Holds a safety switch that senses whether a guard flap is shut. Datum: the centre line of the slot in a rail's top face; y runs towards the flap, z up.

- Rail: 30 mm wide, top face level, slot for M5 nuts along y = 0, reached from above.
- Shut flap: inner face at y = 15. It carries a magnet 13 mm thick.
- Switch: 60 × 13 × 13 mm, two M5 holes 44 mm apart, centred on z = 24.7. It faces the magnet with a 3 mm gap, so its back lies at y = −14.
- A base plate begins at y = −30; nuts and screw ends must stay clear of it.
- The gap must hold when the flap is slammed or the machine is cleaned.
- 20 a year.

The switch's back has to stand upright at y = −14, above a slot at y = 0. One bend does that: an angle 90 mm long, with a 26 mm foot and a 33 mm upright, laser-cut from 1.9 mm stainless steel. It needs no paint, and the short upright is stiff enough to hold a 3 mm gap.

The foot points towards the flap, under the switch, and ends 5 mm short of the flap's inner face. This keeps the space on the upright's other side free for the switch's nuts.

The foot's two holes lie over the slot, 76 mm apart. The switch is 60 mm long, so a 9.5 mm screw head passes its ends with about 3 mm to spare, and the bracket can be tightened from above with the switch in place.

The upright has two holes 44 mm apart, 24.7 mm above the rail. All holes are 5.5 mm. The piece is symmetrical, so it fits behind either flap.

The model, in CadQuery:

```python
"""Switch bracket. Here y counts from the upright's back, 15.9 mm behind the slot's centre line; z counts from the rail's top face."""

import cadquery as cq

CLEAR = {2: 2.4, 3: 3.4, 4: 4.5, 5: 5.5, 6: 6.6, 8: 9}
PROFILE_SIZE = 30
POST_YS = (-25, 595)
BASE_T = 18.2  # ground on both faces
SHEET_T = 1.52
DECK_UNDER = -BASE_T - SHEET_T
OUTER_Y = (POST_YS[0] - PROFILE_SIZE / 2, POST_YS[1] + PROFILE_SIZE / 2)
FLAP_MAGNET_Z = 5
DOOR_SWITCH = dict(size=(60, 13, 13), screws=44, gap=3)  # face to face with its magnet
SWITCH_BRACKET = dict(length=90, foot=26, height=33, t=1.9, screws=76)
SWITCH_BRACKET_Y = OUTER_Y[1] - 2 * DOOR_SWITCH["size"][2] - DOOR_SWITCH["gap"] - SWITCH_BRACKET["t"]


def pair(distance):
    return (-distance / 2, distance / 2)


def bent_angle(length, long_leg, short_leg, t):
    """A sheet with one bend along x; its outer corner is the origin."""
    return (
        cq.Workplane("YZ")
        .polyline([(0, 0), (long_leg, 0), (long_leg, t), (t, t), (t, short_leg), (0, short_leg)])
        .close()
        .extrude(length / 2, both=True)
        .edges(cq.selectors.NearestToPointSelector((0, t, t)))
        .fillet(t)
        .edges(cq.selectors.NearestToPointSelector((0, 0, 0)))
        .fillet(2 * t)
    )


b = SWITCH_BRACKET
foot_holes = (
    cq.Workplane("XY")
    .pushPoints([(x, POST_YS[1] - SWITCH_BRACKET_Y) for x in pair(b["screws"])])
    .circle(CLEAR[5] / 2)
    .extrude(b["t"])
)
switch_holes = (
    cq.Workplane("XZ")
    .pushPoints([(x, FLAP_MAGNET_Z - DECK_UNDER) for x in pair(DOOR_SWITCH["screws"])])
    .circle(CLEAR[5] / 2)
    .extrude(-b["t"])
)
bracket = bent_angle(b["length"], b["foot"], b["height"], b["t"]).cut(foot_holes).cut(switch_holes)

result = bracket
```
